- Closes a greased cup of disc springs at an arm's pivot, so that grit stays out.
- Datum: the cup's end face, a ring from 41 to 53 mm diameter, with six M3 threads, 7 mm deep, at 23.5 mm radius.
- A 28 mm round sleeve passes through the middle and moves along its axis when the springs are set.
- Eight disc springs push this sleeve outward against its nut, with 940 N as set. Inside the cup the sleeve has a 40.6 mm flange. Its top lies 5.2 mm below datum as set, and would stand 2.4 mm above datum with the springs slack.
- A 30 mm hexagon nut on that sleeve has its underside 5.5 mm above datum. The lid must never take the nut's force.
- Lid, cup and sleeve swing together.
- Splashed and hosed down. Yearly need: 60.

With the nut set, the springs push on the sleeve, not on the lid, which is then only a cover. With the nut off, they press the sleeve's flange against the lid. Each spring is then squeezed by 0.3 mm instead of 0.95, which leaves about 500 N, or 83 N to a screw; lid and screws bear that easily. But turn the six screws in or out evenly, a little at a time: the springs are slack only when the lid stands 2.4 mm off the cup, and the screws still hold by 3.6 mm there. The lid is a ring parted from 6061-T6 bar and faced in soft jaws.

The bore is 28.2 mm. That 0.1 mm all round lets the sleeve slide when the nut is turned, and grease fills so narrow a gap.

At 4 mm thick the lid stops 1.5 mm below the nut as set. One more turn of the nut, whose pitch is 1.5 mm, would close this gap and clamp the lid, for the springs have 2.8 mm left before they are flat. So the lid as drawn misses the need that it never take the nut's force. Nor does the hand feel it coming, for the springs' push only grows from 940 N to about 1000 N when flat. The lid must be 2 mm thick: the gap is then 3.5 mm, and the springs are flat 0.7 mm before the nut could touch the lid. At 2 mm it still bears the 500 N, with under 100 MPa of bending where 6061-T6 yields at about 275. It then takes stock M3 x 8 screws, which enter 6 mm of the 7 mm thread, just as M3 x 10 screws do through the 4 mm lid. As long as a 4 mm lid is fitted, check the 1.5 mm with a feeler gauge whenever the nut is set, and never go below it. The six screw heads stand outside the nut's corners: their inner edge is at 20.7 mm radius, the corners at about 17.3. The outside is 54 mm, with small chamfers on both edges.

CAD program (OpenSCAD, mm):

```openscad
// Cup lid. z runs outward along the pivot; the datum, the cup's end face, lies at z = 80.

$fn = 96;

eps = 0.01;
clearance_m3 = 3.4;  // ISO 273 medium
lead = 0.5;  // lead-in chamfer of seats and spigots
cup_r = 26.5;
cup_end = 80;
cup_lid_t = 4;
cup_screw_r = 23.5;
thrust_d = 28;

module bolt_circle(radius, count, z, start = 0) {
    for (k = [0 : count - 1])
        rotate([0, 0, start + 360 * k / count])
            translate([radius, 0, z])
                children();
}

module cup_lid() {
    top = cup_end + cup_lid_t;
    inner_r = thrust_d / 2 + 0.1;
    outer_r = cup_r + 0.5;
    inner_chamfer = 0.3;

    difference() {
        rotate_extrude()
            polygon([
                [inner_r + inner_chamfer, cup_end],
                [outer_r - lead, cup_end],
                [outer_r, cup_end + lead],
                [outer_r, top - lead],
                [outer_r - lead, top],
                [inner_r, top],
                [inner_r, cup_end + inner_chamfer]
            ]);

        bolt_circle(cup_screw_r, 6, cup_end - eps)
            cylinder(d = clearance_m3, h = cup_lid_t + 2 * eps);
    }
}

cup_lid();
```
